This piece takes the torque of a servo's gear train out to its arm and turns the angle sensor. Datum: its axis and lowest plane, z = 0, mm.

- Driving pinion at x = −5.5: 7 teeth, module 0.35, 20°, shift 0.6, tip Ø3.4, z = −0.2 to 4.2; reduction 3.29:1.
- Sensor shaft: Ø1.4 up to z = 4.0, flat 0.3 deep above z = 2.0. No play allowed.
- Rests on a turning gear, Ø3.48, at z = −0.05.
- Bearing: Ø4.47, z = 4.3 to 6.2, in a Ø5.8 collar under a ceiling at z = 5.3. Room round it Ø9.35, narrowing to Ø9.24 at the ceiling.
- Fixed stops, z = 4.35 to 5.3, have faces 126.3° either side of +x; they must stop it 95° from neutral, where the arm and the sensor shaft's flat face +y.
- Arm: socket Ø4.3, 45 teeth 0.2 deep, z = 7.9 to 10.1, held by a 2 mm tapping screw.
- 126 mN·m; rod pull 19.7 N at z = 10.85. Humid air.
- 200,000 a year.

Wheel, journal and spline are one moulding, so no joint between them has to carry 126 mN·m. The teeth take about 33 N at stall. Acetal keeps its strength in humid air, where nylon softens.

The wheel has 23 teeth, an 8.96 mm tip and a face of 4.15 mm. A ring-shaped hollow from below, 2.6 mm deep, thins the thick middle and leaves a 3 mm foot to stand on. The journal is 4.4 mm, which gives 0.07 mm of play.

Less than 0.2 mm is free beside the teeth, so the stop lug rises above the wheel's top face. It is 62.6° wide: 126.3 − 31.3 = 95° of turn to each stop.

The sensor's bore is round low down and D-shaped above, with two ribs that crush by 0.05 mm against the flat and take out the play. The spline is 4.35 mm across, 0.05 mm over the socket. A 1.6 mm pilot, 4.8 mm deep, takes the screw.

The part in CadQuery (millimetres):

```python
"""Output gear. Wheel, journal and spline in one; drawn with the arm along +x, a quarter turn clockwise from neutral, seen from above."""

import math
import cadquery as cq

DRAFT = 0.6
WALL = 0.9
TOWER_Z = 27.2
CEILING_Z = TOWER_Z - WALL
CENTRES = 5.5
END_PLAY, FILM = 0.15, 0.05  # over each stack of gears, and between faces that run on one another
LEAD_IN = 0.3
INSIDE_R = 0.25
STAGES = [(0.2, 9, 46, 0.45, 2.35, 9.4), (0.2, 10, 44, 0.55, 2.58, 9.24), (0.25, 11, 32, 0.6, 3.48, 8.5), (0.35, 7, 23, 0.6, 3.4, 8.96)]
PRESSURE_ANGLE, BACKLASH, ROOT_GAP = 20, 0.1, 0.15  # backlash and root gap in modules
GEAR_Z = (16.35, 17.35, 18.7)
GEAR_H = (2.3, 3.6, 6.5)
FOOT_Z, FOOT_D, OUTPUT_FACE, HOLLOW_D, HOLLOW_H = GEAR_Z[1] + GEAR_H[1] + FILM, 3, 4.15, 5.4, 2.6
JOURNAL_D = 4.4
COLLAR_D = 5.8
SPLINE_D, SPLINE_TEETH, SPLINE_DEPTH = 4.35, 45, 0.2
ARM_PILOT_D, ARM_PILOT_H = 1.6, 4.8  # for the 2 mm arm screw, which the user fits once the arm is set
CRUSH_R, CRUSH = 0.15, 0.05  # ribs on the bore's flat, so that the feedback has no play
TIP_ROOM = 0.5  # over the tip of the potentiometer's shaft
LUG_R = 4.35
LUG_ANGLE = 4 * 360 / STAGES[3][2]
NEUTRAL = 90
HUB_Z = 28.9
HUB_H = 3.6
RECESS_H = 0.5
WEB_T = 0.9
SOCKET_H = HUB_H - RECESS_H - WEB_T
SPLINE_Z = HUB_Z + SOCKET_H
POT_SHAFT_D = 1.4
POT_TIP_Z = 25
POT_FLAT = 0.3
POT_FLAT_L = 2


def polar(radius, degrees):
    return radius * math.cos(math.radians(degrees)), radius * math.sin(math.radians(degrees))


def involute(angle):
    return math.tan(angle) - angle


def teeth(module, count, shift, tip_d, mate_d):
    """Involute spur outline with rounded roots that clear the mate's tips; a tooth points along +x."""
    alpha = math.radians(PRESSURE_ANGLE)
    pitch_r, step = module * count / 2, 360 / count
    base_r, tip_r = pitch_r * math.cos(alpha), tip_d / 2
    root_r = CENTRES - mate_d / 2 - ROOT_GAP * module
    thickness = module * (math.pi / 2 + 2 * shift * math.tan(alpha) - BACKLASH / 2)

    def half_angle(radius):
        roll = math.acos(min(base_r / radius, 1))
        return math.degrees(thickness / 2 / pitch_r + involute(alpha) - involute(roll))

    heel_r = root_r + 0.25 * module
    start_r = max(base_r, heel_r)
    flank = [(r, half_angle(r)) for r in (heel_r, start_r + 0.15 * (tip_r - start_r), start_r + 0.55 * (tip_r - start_r), tip_r)]
    outline = cq.Workplane("XY")
    for k in range(count):
        middle = k * step
        rise, fall = ([polar(r, middle + side * a) for r, a in flank] for side in (-1, 1))
        outline = (
            outline.spline(rise)
            .lineTo(*fall[-1])
            .spline(fall[::-1])
            .threePointArc(polar(root_r, middle + step / 2), polar(heel_r, middle + step - flank[0][1]))
        )
    return outline.close()


def wheel_outline(stage):
    """The wheel's shift makes up the common centre distance."""
    module, pinion, count, shift, mate_d, tip_d = STAGES[stage]
    alpha = math.radians(PRESSURE_ANGLE)
    working = math.acos(module * (pinion + count) / 2 * math.cos(alpha) / CENTRES)
    both_shifts = (involute(working) - involute(alpha)) * (pinion + count) / 2 / math.tan(alpha)
    return teeth(module, count, both_shifts - shift, tip_d, mate_d)


def spline_outline(diameter, z):
    step, tip, root = 360 / SPLINE_TEETH, diameter / 2, diameter / 2 - SPLINE_DEPTH
    corners = ((root, -0.4), (tip, -0.1), (tip, 0.1), (root, 0.4))
    points = [polar(r, (k + part) * step) for k in range(SPLINE_TEETH) for r, part in corners]
    return cq.Workplane("XY", origin=(0, 0, z)).polyline(points).close()


def d_outline(diameter, flat):
    """A shaft's driving end, with a flat of that depth toward +x."""
    radius = diameter / 2
    x = radius - flat
    y = math.sqrt(radius**2 - x**2)
    return cq.Workplane("XY").moveTo(x, -y).lineTo(x, y).threePointArc((-radius, 0), (x, -y)).close()


def sector(inner, outer, middle, angle):
    a, b = middle - angle / 2, middle + angle / 2
    return (
        cq.Workplane("XY")
        .moveTo(*polar(inner, a))
        .lineTo(*polar(outer, a))
        .threePointArc(polar(outer, middle), polar(outer, b))
        .lineTo(*polar(inner, b))
        .threePointArc(polar(inner, middle), polar(inner, a))
        .close()
    )


def cone(bottom_r, top_r, height, z=0):
    return cq.Workplane(obj=cq.Solid.makeCone(bottom_r, top_r, height, cq.Vector(0, 0, z)))


gear = wheel_outline(3).extrude(OUTPUT_FACE).rotate((0, 0, 0), (0, 0, 1), -NEUTRAL)
hollow = (
    cq.Workplane("XY")
    .circle(HOLLOW_D / 2)
    .extrude(HOLLOW_H, taper=DRAFT)
    .faces(">Z")
    .edges()
    .fillet(2 * INSIDE_R)
)
gear = gear.cut(hollow).union(cone(FOOT_D / 2, FOOT_D / 2 + FILM, OUTPUT_FACE))
journal = (
    cq.Workplane("XY", origin=(0, 0, OUTPUT_FACE))
    .circle(JOURNAL_D / 2)
    .extrude(TOWER_Z - FOOT_Z - OUTPUT_FACE)
)
gear = gear.union(journal)

# The stop lug stands on teeth that never mesh, opposite the driving pinion at neutral
lug = sector(COLLAR_D / 2 + INSIDE_R, LUG_R, -NEUTRAL, LUG_ANGLE).extrude(CEILING_Z - END_PLAY - FILM - FOOT_Z)
gear = gear.union(lug)

spline = spline_outline(SPLINE_D, TOWER_Z - FOOT_Z).extrude(SPLINE_Z - TOWER_Z)
edge_r, top = SPLINE_D / 2, SPLINE_Z - FOOT_Z
bevel = (
    cq.Workplane("XZ")
    .polyline([(edge_r - 0.3, top), (edge_r + 0.1, top - 0.4), (edge_r + 0.1, top)])
    .close()
    .revolve(360, (0, 0, 0), (0, 1, 0))
)
gear = gear.union(spline).cut(bevel)

# Bore for the potentiometer's shaft: round where the shaft is bent, then a funnel onto the driving flat and its ribs
bore, round_l = POT_SHAFT_D / 2, POT_TIP_Z - POT_FLAT_L + END_PLAY - FOOT_Z
bore_h = POT_TIP_Z + TIP_ROOM - FOOT_Z
ribs = (
    cq.Workplane("XY")
    .pushPoints([(bore - POT_FLAT - CRUSH + CRUSH_R, side * bore / 2) for side in (-1, 1)])
    .circle(CRUSH_R)
    .extrude(bore_h)
)
gear = (
    gear.cut(d_outline(POT_SHAFT_D, POT_FLAT).extrude(bore_h).cut(ribs))
    .cut(cq.Workplane("XY").circle(bore).extrude(round_l))
    .cut(cone(bore + LEAD_IN, bore, LEAD_IN))
    .cut(cone(bore, bore - POT_FLAT - 2 * CRUSH, 2 * LEAD_IN, round_l))
    .cut(cone(ARM_PILOT_D / 2 - 0.06, ARM_PILOT_D / 2, ARM_PILOT_H, top - ARM_PILOT_H))
)

result = gear
```
